Side wall of a standing-height operator's console on the end of a lift vehicle; 80 a year, left and right. Datum: u outward from the mounting wall, z up from the chassis top, mm.

- The console stands against that wall from z 0 to 116.
- Above z 116 a lifting deck passes, with bolt heads that reach u 0, and needs 15 of clearance.
- The control panel is 257 long, to slope at about 21° towards the operator, with its upper end near z 574. Behind it, a flat top at least 60 deep carries the stop button.
- Folded front and back sheets will follow this part's outline and be welded to it.
- Below, a service hatch needs hand room; the console may rise as it goes outward.
- An electrical box of up to 1.2 kg hangs inside on two M5 screws, 211 apart, at z 98.
- Outward limit: u 380. Staff lean on the console indoors.

The outline of this sheet sets the shape of the whole console, because the folded sheets are welded round it. It starts flat against the mounting wall. Above z 116 it steps out to u 18, which leaves 18 mm to the bolt heads of the passing deck.

At z 574 a flat top runs to u 94, 76 mm deep for the stop button. From there the face falls 96 mm over 246 mm, a slope of 21.3°. That makes it 264 mm long, enough for the 257 mm panel. The front drops at u 340 to z 86, and the underside slopes back to u 49 at z 0, which opens hand room over the hatch.

I cut it flat from 1.52 mm DC01. The sheets welded along its edges stiffen it against leaning. The outer corners have R3, like the folds they meet. Two 5.5 mm holes at u 75 and 286 take the box's screws. Being flat, one blank serves both sides.

The model, in CadQuery:

```python
"""Console side, drawn flat: x = -350 - u, so that outward is -x, and y = 290 + the brief's z."""

import cadquery as cq

T_SKIN = 1.52
CLEAR = {3: 3.4, 4: 4.5, 5: 5.5, 6: 6.6, 8: 9, 10: 11}  # clearance holes; a hole at the screw's own size is tapped
BODY_X = 350
BODY_TOP = 290
HEAD_TOP = 406
CONSOLE_BACK, CONSOLE_TOP, RIDGE_X, CONSOLE_FRONT, FRONT_Z, BELLY_X = -368, 864, -444, -690, (376, 768), -399
SIDE_SCREW_X, SIDE_SCREW_Z = (-636, -425), 388

BACK_LINE = [(-BODY_X, BODY_TOP), (-BODY_X, HEAD_TOP), (CONSOLE_BACK, HEAD_TOP), (CONSOLE_BACK, CONSOLE_TOP), (RIDGE_X, CONSOLE_TOP), (CONSOLE_FRONT, FRONT_Z[1])]
FRONT_LINE = [(CONSOLE_FRONT, FRONT_Z[0]), (BELLY_X, BODY_TOP)]

side = (
    cq.Workplane("XY")
    .polyline(BACK_LINE + FRONT_LINE)
    .close()
    .extrude(T_SKIN / 2, both=True)
    .edges("|Z")
    .filter(lambda e: e.Center().x < CONSOLE_BACK - 1 or e.Center().y > FRONT_Z[1])
    .fillet(2 * T_SKIN)
    .faces(">Z")
    .workplane(origin=(0, 0, 0))
    .pushPoints([(x, SIDE_SCREW_Z) for x in SIDE_SCREW_X])
    .hole(CLEAR[5])
)

result = side
```
